We need a small field vehicle's body: frame and rain cover for its electrics. Datum: the ground below the side pivots' axis; y forward, z up.

- Pivot stubs bolt on at both sides, 280 mm apart, at y 0, z 450: 40 mm spigot, six M10 on a 76 mm circle. A separate cross tube takes their bending.
- End walls are welded in at y −208 and 417.
- A tray closes the underside at z 365, held by M5 screws through each side at z 386, y −90, 40, 160 and 385.
- Two lids, 236 × 190 mm, seal on top at z 505, centred at y −8 and 310. Each has eight M5 screws at the corners and mid-sides of a 218 × 172 mm rectangle.
- The bed stands on bars across the top at y ±140.
- A linkage pulls the rear end backward with 10.8 kN, on a line that passes 100 mm below the pivots' axis.

Fifty a year; no press dies.

The body needs two sides, a top and an open underside, so one sheet with two parallel bends does it. I laser cut it from 3 mm mild steel, fold it to a 280 mm channel with 3 mm inside radii, and powder coat it after welding.

Even at the stub holes, beside the rear lid's opening, about 790 mm² of section remains. The 10.8 kN pull gives a mean of 14 MPa there. It runs about 95 mm below this section's centroid, and that 1.03 kN m on a section modulus of about 25,000 mm³ adds 41 MPa at the sides' lower edges. Together that is 55 MPa against the steel's yield of 235 MPa, so sheet this thin is enough.

The side holes are 41 mm for the spigots and 11 mm for the M10 screws. They only clear, because the pivots should be located by machined parts and not by folded sheet.

Each top opening is 200 × 154 mm. That leaves an 18 mm rim under the lid for a seal, and 40 mm of top on either side. Three millimetres would hold under four turns of an M5 thread, so the sixteen lid holes are 6.4 mm, for clinch nuts.

CAD program (CadQuery, mm):

```python
"""Chassis shell."""

import cadquery as cq

PIVOT_Z = 450
SHELL_W, SHELL_T, SHELL_R, SHELL_TOP, BELLY_Z = 280, 3, 3, 505, 365
SHELL_REAR = -208
SHELL_FRONT = 417
HATCH_W = 236
HATCH_L = 190
HATCH_RIM = 18
HATCH_YS = (-8, 310)
STUB_PCD = 76
STUB_SCREWS = 6
TRAY_SCREW_Z = 386
TRAY_SCREW_YS = (-90, 40, 160, 385)
CLINCH_HOLE = 6.4
STUB_D = 40
CLEAR = {3: 3.4, 4: 4.5, 5: 5.5, 6: 6.6, 8: 9, 10: 11}


def bent_block(width, height, radius):
    """A block over the shell's length, standing on the belly line, with its long top edges rounded."""
    return (
        cq.Workplane("XY", origin=(0, SHELL_REAR, BELLY_Z))
        .box(width, SHELL_FRONT - SHELL_REAR, height, centered=(True, False, False))
        .edges("|Y and >Z")
        .fillet(radius)
    )


HATCH_HOLES = [(i * (HATCH_W - HATCH_RIM) / 2, j * (HATCH_L - HATCH_RIM) / 2) for i in (-1, 0, 1) for j in (-1, 0, 1) if i or j]
HATCH_SCREWS = [(x, middle + y) for middle in HATCH_YS for x, y in HATCH_HOLES]

hatch_openings = (
    cq.Sketch()
    .push([(0, y) for y in HATCH_YS])
    .rect(HATCH_W - 2 * HATCH_RIM, HATCH_L - 2 * HATCH_RIM)
    .reset()
    .vertices()
    .fillet(12)
)

shell = bent_block(SHELL_W, SHELL_TOP - BELLY_Z, SHELL_R + SHELL_T).cut(
    bent_block(SHELL_W - 2 * SHELL_T, SHELL_TOP - SHELL_T - BELLY_Z, SHELL_R)
)

stub_holes = (
    cq.Workplane("YZ", origin=(0, 0, PIVOT_Z))
    .circle(STUB_D / 2 + 0.5)
    .polarArray(STUB_PCD / 2, 0, 360, STUB_SCREWS)
    .circle(CLEAR[10] / 2)
    .extrude(SHELL_W, both=True)
)
tray_holes = (
    cq.Workplane("YZ")
    .pushPoints([(y, TRAY_SCREW_Z) for y in TRAY_SCREW_YS])
    .circle(CLEAR[5] / 2)
    .extrude(SHELL_W, both=True)
)
shell = shell.cut(stub_holes).cut(tray_holes)

top = cq.Workplane("XY", origin=(0, 0, SHELL_TOP))
shell = shell.cut(top.placeSketch(hatch_openings).extrude(-SHELL_T))
shell = shell.cut(top.pushPoints(HATCH_SCREWS).circle(CLINCH_HOLE / 2).extrude(-SHELL_T))

result = shell
```
